Two of these, side by side on a 6 mm shaft, raise the port panel of a desk socket, so 60,000 are needed a year. Each must give at least 0.42 N m with the lid open, to carry its weight and hold it against a plug, and no more than 0.6 N m after the lid has been pushed down 45°, so that one hand can close it. One end bears on a fixed hook 13 to 18.5 mm above the shaft's axis; the other bears up under a seat on the lid, 25.5 mm in front of the axis and 40.8 mm further along the shaft.

The moment may rise only a little over 45° of closing, so the spring needs a low rate and a lot of preload. That means many turns: 22.6 of 1.7 mm spring steel wire at 8.7 mm mean diameter when wound up in place, coiled as 22.1 at 8.9 mm, and blackened.

The rate is 206,000 x 1.7⁴ / (10.8 x 8.7 x 22.6) = 810 N mm a turn. Wound 195° with the lid open it gives 0.44 N m, and at 240° with the lid shut 0.54 N m. The wire's bending stress is then 540 / 0.48 = about 1,120 MPa before the curvature factor, which is normal for spring wire.

The coil is 7 mm inside, so it stays clear of the shaft as it tightens. A pitch of 1.8 mm keeps the turns just apart and fills the 40.8 mm between hook and seat. The straight legs are 17.5 and 30 mm long: the first reaches 4.5 mm into the hook, the second 4.5 mm beyond the middle of its seat.

The part in FreeCAD (millimetres):

```python
"""Lift spring. Along z, as it sits with the lid 38° open, 7° short of its stop; the fixed leg points to -y.

It is drawn wound 202°. Relaxed, as it is to be coiled, it has 22 turns and 30° at 8.9 mm mean diameter.
"""

import math

import FreeCAD as App
import Part
from FreeCAD import Vector

SWING = 38
WIRE = 1.7
COIL_R = 4.35
COIL_PITCH = 1.8
COIL_TURNS = 22
FIXED_LEG, LIFT_LEG = 17.5, 30  # the lifting legs lie parallel to the lid
COIL_ANGLE = COIL_TURNS * 360 + 270 - SWING
COIL_L = COIL_PITCH * COIL_ANGLE / 360

coil = Part.makeHelix(COIL_PITCH, COIL_L, COIL_R).Edges[0]
start, end = coil.valueAt(coil.FirstParameter), coil.valueAt(coil.LastParameter)
angle = math.radians(COIL_ANGLE)
lift = Vector(-math.sin(angle), math.cos(angle), 0) * LIFT_LEG

leg = Part.makeLine(start - Vector(0, FIXED_LEG, 0), start)
lift_leg = Part.makeLine(end, end + lift)
path = Part.Wire([leg, coil, lift_leg])

profile = Part.Wire(Part.makeCircle(WIRE / 2, Vector(COIL_R, -FIXED_LEG, 0), Vector(0, 1, 0)))
spring = path.makePipeShell([profile], True, False)

result = spring
Part.show(result)
```
